Two of these carry 471 A rms each from a clamped thyristor chip to a bolted terminal; one pattern must serve both places. Heights are from the face that presses on the chip side.

- In one place that face meets a washer, 25 mm outside and 7 mm inside, with a rubber lip round it that rises 0.4 mm; in the other, the flat back of a 30 mm chip.
- At 3.4 mm a ceramic ring, 16 to 24 mm across, presses down with 9 kN.
- Above, it passes a sleeve of 13.6 mm bore. The terminal face is at 37.4 mm and takes an M8 bolt that enters up to 16.5 mm. Busbars push sideways there with 200 N; the spanner gives 10 N m.
- A plastic well, hexagonal, 31.7 mm across flats, surrounds the foot.
- In one place the foot houses a gate contact: a 4 mm bore, 4.1 mm deep, and a sleeved wire, 1.2 mm, leaving sideways with its axis at 1.1 mm. A knurled 1.2 mm solder pin stands beside the ceramic ring.

40,000 a year.

Copper, with a 13.5 mm shank to suit the sleeve: 143 mm², and 93 mm² beside the thread, or 5 A/mm². Turned from solid, most of the bar would become chips, so the foot is cold-headed, then trimmed to a hexagon.

The hexagon, 31.5 mm across flats and 2.5 mm thick, keys in the well against the spanner. Under it a 25 mm pole stands 0.9 mm proud and clears the rubber lip. The ceramic ring lies wholly above the pole, so the 9 kN goes through in compression. A 0.6 mm radius eases the shank's root, where 200 N at the terminal face gives 28 MPa.

The gate's bore is 4.1 mm deep. A slot, 1.5 mm wide and 2 mm high, runs right across the foot, so the bent wire is laid in. The pin's 1.15 mm hole sits in a corner of the hexagon.

M8 is tapped 18.5 mm deep, 2 mm past the longest bolt entry. Both ends are lapped, then nickel-plated.

CAD program (FreeCAD, mm):

```python
"""Terminal post. Both posts are alike; bore, slot and pin hole serve only where the foot houses a gate contact."""

import math

import FreeCAD as App
import Part
from FreeCAD import Vector

BASE_T = 7.5
BED_H = 1
CERAMIC_T = 1
CHIP_T = 2
POLE_D = 25
POLE_H = 0.9
MOLY_T = 0.3
FLANGE_AF, FLANGE_T = 31.5, 2.5  # a hexagon, keyed in the plastic well against the spanner
POST_D, POST_TOP, POST_R = 13.5, 54, 0.6
POST_THREAD, POST_DRILL, POST_DRILLED = 18.5, 6.8, 22.5
PIN_HOLE = 1.15
POST_PIN = App.Rotation(Vector(0, 0, 1), 60).multVec(Vector(16, 0, 0))
GATE_HEAD_H = 0.3
GATE_BORE, SLOT_W, SLOT_H = 4, 1.5, 2  # open toward the chip: the bent wire is laid in
PLUNGER_H = 2.3
COIL_FITTED = 1.8
BORE_H = GATE_HEAD_H + PLUNGER_H + COIL_FITTED - MOLY_T
BAR_T = 5
BAR_SKIM = 0.1
BOLT_D = 8
BED_Z = BASE_T + BED_H
BAR_Z = BED_Z + CERAMIC_T
PAD_T = BAR_T - 2 * BAR_SKIM
CELL_Z = BAR_Z + PAD_T
POST_Z = CELL_Z + CHIP_T + MOLY_T
POST_H = POST_TOP - POST_Z

corner_r = FLANGE_AF / 2 / math.cos(math.radians(30))
corners = [
    Vector(corner_r * math.cos(math.radians(a)), corner_r * math.sin(math.radians(a)), POLE_H)
    for a in range(0, 360, 60)
]
flange = Part.Face(Part.makePolygon(corners + corners[:1])).extrude(Vector(0, 0, FLANGE_T))
post = Part.makeCylinder(POST_D / 2, POST_H)
pole = Part.makeCylinder(POLE_D / 2, POLE_H)
part = flange.multiFuse([post, pole]).removeSplitter()

flange_top = POLE_H + FLANGE_T
root = [
    e for e in part.Edges
    if isinstance(e.Curve, Part.Circle) and abs(e.Curve.Center.z - flange_top) < 1e-4
]
part = part.makeFillet(POST_R, root)

part = part.cut(Part.makeCylinder(GATE_BORE / 2, BORE_H))
part = part.cut(Part.makeBox(2 * FLANGE_AF, SLOT_W, SLOT_H, Vector(-FLANGE_AF, -SLOT_W / 2, 0)))
part = part.cut(Part.makeCylinder(PIN_HOLE / 2, POST_H, POST_PIN))
part = part.cut(Part.makeCylinder(POST_DRILL / 2, POST_DRILLED, Vector(0, 0, POST_H - POST_DRILLED)))
part = part.cut(Part.makeCylinder(BOLT_D / 2, POST_THREAD, Vector(0, 0, POST_H - POST_THREAD)))  # M8

result = part.removeSplitter()
Part.show(result)
```
